- The member carries the outer end of a drive wheel's axle and ties it to the frame.
- Datum: axle line at the robot's centre; x rearward, y outward, z up.
- Upright leg: 38.1 mm diameter, axis at x = -8, y = 210, from z = 66 to 352.
- Wheel: 400 mm diameter, 47 mm wide, centred at y = 280.6.
- Axle support plate: outer face at y = 335.4; this member lies against it. The axle nut beyond is 21 mm across its corners.
- Frame member: its outer face passes x = -445, y = 168, centred on z = 2.7, 25.4 mm high, at 9.5 degrees to x.
- Load: 300 N upward at the support plate, from bumps.
- Grass, rain and knocks from gateposts.
- Yearly need: 400.

A single bent tube can go round the wheel with joints only at its ends and at the axle support. I choose 25.4 x 2 mm 6063-T6, with three bends of 55 mm radius. They stretch the outer skin by 12.7 / 55 = 23%, and in the T6 temper it tears at roughly half that, so the tube is bent as T4 and aged to T6 before it is welded.

From the leg it runs outward at z = 232, 19 mm above the tyre. It drops at y = 348, about 30 mm beside the tyre, then turns forward and inward to the frame. The lower bend cuts the corner ahead of the axle, so the tube's skin stays 18 mm from the axle's centre and the nut can be reached.

If the upper arm carried the whole load, it would see 300 N x 119 mm / 798 mm3 = 45 MPa at the leg. The forward run shares that.

The upper end is coped to the 38.1 mm leg and the front end mitred flat to the frame member, so both fit closely for welding.

The model, in FreeCAD:

```python
"""Right side tube."""

import FreeCAD as App
import Part
from FreeCAD import Vector
from math import cos, radians, sin, tan

Z = Vector(0, 0, 1)
RIGHT = 1
THICK = 4.76
TUBE, TUBE_WALL = 25.4, 2
NOSE_X, NOSE_HALF, TAPER = -720, 122, 9.5
FRAME_Z = 190
RAIL_Z = FRAME_Z + TUBE / 2
AXLE_Z, HUB_WIDTH = 200, 100  # bicycle front hub, 100 over the shoulders
ARCH_X = -8
ARCH_D = 31.75
LEG_Y = 210
SLEEVE_D = 38.1
DROPOUT_Y = LEG_Y + ARCH_D / 2
WHEEL_Y = DROPOUT_Y + THICK + HUB_WIDTH / 2
SIDE_Y = WHEEL_Y + HUB_WIDTH / 2 + THICK + TUBE / 2
SIDE_TOP_Z, SIDE_KNEE_X, SIDE_END_X, SIDE_TRIM, TUBE_BEND = 432, -245, -445, 24, 55


def half_width(x):
    """Half the outer width of the frame at x."""
    return NOSE_HALF + (x - NOSE_X) * tan(radians(TAPER))


def flank(side):
    """Outward normal of the frame member's outer face on that side."""
    return Vector(-sin(radians(TAPER)), side * cos(radians(TAPER)), 0)


def facing(point, normal):
    """A place at point whose z axis is normal."""
    return App.Placement(point, App.Rotation(Z, normal))


def side_tube_path(side):
    """Centre line of a side tube before its ends are cut, from the middle of the axle."""
    knee = Vector(SIDE_KNEE_X, side * SIDE_Y, RAIL_Z)
    end = Vector(SIDE_END_X, side * half_width(SIDE_END_X), RAIL_Z)
    points = [
        Vector(ARCH_X, side * (LEG_Y + 6), SIDE_TOP_Z),
        Vector(ARCH_X, side * SIDE_Y, SIDE_TOP_Z),
        Vector(ARCH_X, side * SIDE_Y, RAIL_Z),
        knee,
        end + (end - knee).normalize() * SIDE_TRIM,
    ]
    return [p - Z * AXLE_Z for p in points]


def bent_path(points, radius):
    """A wire through points with its corners rounded."""
    edges = []
    start = points[0]
    for before, corner, after in zip(points, points[1:], points[2:]):
        back = (before - corner).normalize()
        ahead = (after - corner).normalize()
        half = back.getAngle(ahead) / 2
        arc_start = corner + back * (radius / tan(half))
        arc_end = corner + ahead * (radius / tan(half))
        middle = corner + (back + ahead).normalize() * (radius / sin(half) - radius)
        edges.append(Part.LineSegment(start, arc_start).toShape())
        edges.append(Part.Arc(arc_start, middle, arc_end).toShape())
        start = arc_end
    edges.append(Part.LineSegment(start, points[-1]).toShape())
    return Part.Wire(edges)


def bent_tube(points, d, radius):
    path = bent_path(points, radius)
    outer, inner = [
        path.makePipeShell([Part.Wire(Part.Circle(points[0], points[1] - points[0], r).toShape())], True, False)
        for r in (d / 2, d / 2 - TUBE_WALL)
    ]
    return outer.cut(inner)


side = RIGHT

tube = bent_tube(side_tube_path(side), TUBE, TUBE_BEND)

# coped to the leg
leg_d = SLEEVE_D if side == RIGHT else ARCH_D
leg = Part.makeCylinder(leg_d / 2, 2 * TUBE, Vector(ARCH_X, side * LEG_Y, SIDE_TOP_Z - AXLE_Z - TUBE), Z)
tube = tube.cut(leg)

# mitred to the side rail
rail = Part.makeBox(4 * TUBE, 4 * TUBE, 2 * TUBE, Vector(-2 * TUBE, -2 * TUBE, -2 * TUBE))
rail.Placement = facing(Vector(SIDE_END_X, side * half_width(SIDE_END_X), RAIL_Z - AXLE_Z), flank(side))
tube = tube.cut(rail)

result = tube
Part.show(result)
```
